- Purpose: show the product family's colour in the middle of a perforated steel front cover, without shutting off its air.
- Mates with: a flat painted face, 1.2 mm thick. Taking the frame's centre as datum, rows of vents run at y = 0 and ±4.35 mm. Each vent is 6.1 mm long and 3.1 mm high. In the rows at ±4.35 mm there are vents centred at x = ±25.9 mm.
- The face may not be drilled, and no fixing may show from the front.
- Room: 65 × 18 mm on the face, 3 mm proud of it, 5 mm free behind it.
- At least 300 mm² of the pierced face inside the frame stays uncovered.
- Load: handling only. Indoor air, near room temperature.
- 50,000 a year.

The vents are the only holes on offer, so the frame fastens through them. It is moulded in ABS in its own colour, with four pegs on the back that are heat-staked behind the steel.

The pegs stand at x = ±27.25 and y = ±4.35 mm. At 2.9 mm diameter they nearly fill the vents' 3.1 mm height, which sets the frame level. Lengthwise they have 0.25 mm each way. The staked heads, 4.8 mm across and 0.8 mm high, overlap the steel above and below each vent by 0.85 mm. As moulded, each peg is about 2.2 mm longer, which is the volume of its head.

The frame is 58.4 × 15.5 mm and 2 mm thick, with long bars 3.9 mm wide and end bars 5 mm wide. The opening of 48.4 × 7.7 mm leaves 373 mm² of the pierced face uncovered. A 0.3 mm chamfer breaks the front edges.

The end bars are the wider ones because they hide the heads, which reach in to x = ±24.85 mm. At 3.9 mm they would stop at ±25.3 mm, and at each corner of the opening a sliver of head up to 0.4 mm wide would show through the vent. At 5 mm they stop at ±24.2 mm, 0.65 mm past the heads.

CAD program (FreeCAD, mm):

```python
"""Trim frame. Unstaked, each peg is longer by the volume of its head."""

import math

import FreeCAD as App
import Part
from FreeCAD import Vector

SHEET = 1.2
PITCH_Y = 4.35
TRIM_L, TRIM_W, TRIM_BAR, TRIM_T = 58.4, 15.5, 3.9, 2
TRIM_END = 5  # the end bars are wider, to hide the pegs' heads
PEG_D, PEG_HEAD, PEG_HEAD_H = 2.9, 4.8, 0.8  # the pegs fill the vents' width and set the frame square
DRAFT = 0.5
staked = True


def centred_box(length, width, height):
    return Part.makeBox(length, width, height, Vector(-length / 2, -width / 2, 0))


frame = centred_box(TRIM_L, TRIM_W, TRIM_T).cut(
    centred_box(TRIM_L - 2 * TRIM_END, TRIM_W - 2 * TRIM_BAR, TRIM_T)
)
top_edges = [e for e in frame.Edges if e.BoundBox.ZMin > TRIM_T - 0.01]
frame = frame.makeChamfer(0.3, top_edges)

peg_l = SHEET + (0 if staked else PEG_HEAD_H * (PEG_HEAD / PEG_D) ** 2)
peg_tip_r = PEG_D / 2 - peg_l * math.tan(math.radians(DRAFT))
down = Vector(0, 0, -1)
pegs = []
for x in (-(TRIM_L - TRIM_BAR) / 2, (TRIM_L - TRIM_BAR) / 2):
    for y in (-PITCH_Y, PITCH_Y):
        pegs.append(Part.makeCone(PEG_D / 2, peg_tip_r, peg_l, Vector(x, y, 0), down))
        if staked:
            pegs.append(Part.makeCylinder(PEG_HEAD / 2, PEG_HEAD_H, Vector(x, y, -SHEET), down))

result = frame.multiFuse(pegs).removeSplitter()
Part.show(result)
```
